At the back of a 25-slot wafer cassette, this part stops every film frame at the same depth. With x to the right of the cassette's mid-plane and y up from its table, it bears against the flat rear faces of two bars, each with an M4 thread at x = 49, at y = 10 and y = 229.5; the frames lie from y = 24 to y = 217, and the flat edge each presents runs from x = -53.5 to 53.5, of which at least 25 mm must meet the stop. When the cassette lies on its back, all the frames together press on it with 53 N. It must stay between the table and a stacked cassette at y = 239.5, it is washed often, and 300 a year are wanted.

A flat strip does the whole job, so it is laser-cut from 6061-T6 sheet, deburred and clear anodised, with no bends or threads. Laser cutting leaves the thickness as bought, so the strip is 3 mm, a stock size; the next below, 2.5 mm, would sag 1.7 times as far. The thickness lies behind the bars' rear faces, so it doesn't alter the depth at which the frames stop.

Its width of 55.5 mm, centred on the screws, reaches in to x = 21.25. Each frame therefore meets it over about 32 mm, or 28 mm at y = 32, where a spare hole interrupts it. It runs from y = 3 to y = 234, past every frame and clear of the table and the cassette above.

The 53 N of frames bends it between screws 219.5 mm apart. With the load spread over the slots the moment is about 1,630 N mm; at 3 mm thick the modulus is 83 mm³ and the stress 20 MPa. It sags about 1 mm and springs back. The frames' centres lie beside the strip, so they press on its inner edge and also twist it, by 53 x 27.8 / 2 = 735 N mm at each screw; that is less than 5 MPa of shear.

The two 4.5 mm screw holes give the M4 screws room to settle while the body is squared. Three 5 mm holes near the lower end are spare. The corners are rounded 2 mm for handling.

The part in FreeCAD (millimetres):

```python
"""Stop strip. Origin on its centre line, level with the cassette's feet."""

import FreeCAD as App
import Part
from FreeCAD import Vector

LOW_Y, HIGH_Y = 10, 229.5
STRIP_W = 55.5
STRIP_T = 3  # stock sheet
STRIP_R = 2
STRIP_FROM, STRIP_TO = 3, 234
SPARE_D, SPARE_HOLES = 5, [(-18, 31), (18, 31), (-19.5, 11)]
CLEARANCE = 4.5

strip = Part.makeBox(STRIP_W, STRIP_TO - STRIP_FROM, STRIP_T, Vector(-STRIP_W / 2, STRIP_FROM, 0))
corners = [e for e in strip.Edges if abs(e.CenterOfMass.z - STRIP_T / 2) < 1e-6]
strip = strip.makeFillet(STRIP_R, corners)

holes = [Part.makeCylinder(CLEARANCE / 2, STRIP_T + 2, Vector(0, y, -1)) for y in (LOW_Y, HIGH_Y)]
holes += [Part.makeCylinder(SPARE_D / 2, STRIP_T + 2, Vector(x, y, -1)) for x, y in SPARE_HOLES]
strip = strip.cut(holes)

result = strip
Part.show(result)
```
